Inside a glass-glass solar panel, this conductor links two neighbouring columns of cells and brings their junction out to two boxes on the rear. It carries 13.5 A, or 14.3 A at short circuit.

It lies in a 12 mm gap between cells. Sixty-four wires of 0.3 mm reach in from both sides, ending 0.2 mm short of the gap's centreline, and are soldered to its front face. That face is the height datum. The rear pane starts 0.59 mm behind it, and clear film must remain between.

Two 12 mm holes through the pane are 368 mm apart. Another conductor uses the far half of each hole. In each box a copper tab 7 mm wide starts 3.5 mm from the hole's centre, towards the other hole, with its top 7.4 mm above the datum. The boxes are lowered over the conductor's ends before these are soldered to the tabs.

Service is -40 to +85 °C for 25 years, sealed in. Yearly need: 400,000.

Everything here is soldered, so the ribbon is soft ETP copper strip, solder-coated on the spool, bent and cut. One piece makes the run and both tails, which saves two joints.

The strip is 6 x 0.4 mm. Its width leaves 3 mm to the cells on either side and gives each wire 2.8 mm of solder length. Its thickness leaves about 0.19 mm of film in front of the rear pane. Current builds up to mid-run and falls again, so about a third of the length counts: 13.5² × 0.0175 × 0.121/2.4 = 0.16 W.

Each tail rises 2.5 mm from its hole's centre, which keeps it in its own half and about 2 mm from the glass. It stands upright while the box goes on, then is folded back over the run, with its tip 8 mm from the hole's centre. That lays 4.5 mm of its length on the tab. The bends have a 0.8 mm radius at mid-thickness.

CAD program (build123d, mm):

```python
"""Inner ribbon. x = 0 is the centre of one hole, and +z points to the rear.
z = 0 is the middle of the cells' thickness: the ribbon's front face, the height datum, lies at z = -0.065."""

from math import pi
from build123d import *

CELL_W = 182
CELL_T = 0.13
COLUMN_GAP = 2
COLUMN_PITCH = CELL_W + COLUMN_GAP
GROUP_PITCH = 2 * COLUMN_PITCH
GLASS_T = 2
FILM_STOCK = 0.45  # as cut from the roll
FILM_T = FILM_STOCK + (CELL_T + 0.015) / 2  # with its half of the cells and of the copper's mean thickness
PRINT_T = 0.03  # the white grid inside the rear glass
REAR_Z = FILM_T + PRINT_T + GLASS_T
RIBBON_W = 6
RIBBON_T, RIBBON_R = 0.4, 0.8
RIBBON_REACH = COLUMN_PITCH - 4  # from the middle of a group
RIBBON_Z = (RIBBON_T - CELL_T) / 2
TAIL_X, TAIL_TIP_X = 2.5, 8
BED_T = 1
BOX_Z = REAR_Z + BED_T
SEAT_Z = 3
TERMINAL_T = 0.8
TERMINAL_TOP = SEAT_Z + TERMINAL_T


def ribbon_path(tails, folded=True):
    """A tail rises through the rear glass and is then folded onto its terminal."""
    top = BOX_Z + TERMINAL_TOP + RIBBON_T / 2
    fold = TAIL_TIP_X - TAIL_X - (2 - pi / 2) * RIBBON_R
    tail = [(TAIL_TIP_X, 0, top), (TAIL_X, 0, top)] if folded else [(TAIL_X, 0, top + fold)]
    tail.append((TAIL_X, 0, RIBBON_Z))
    if tails == 1:
        return tail + [(RIBBON_REACH, 0, RIBBON_Z)]
    return tail + [(GROUP_PITCH - x, y, z) for x, y, z in reversed(tail)]


folded = True
path = ribbon_path(2, folded)

with BuildPart() as ribbon:
    with BuildLine():
        FilletPolyline(*path, radius=RIBBON_R)
    with BuildSketch(Plane(path[0], x_dir=(0, 1, 0), z_dir=Vector(path[1]) - path[0])):
        Rectangle(RIBBON_W, RIBBON_T)
    sweep()

result = ribbon.part
```
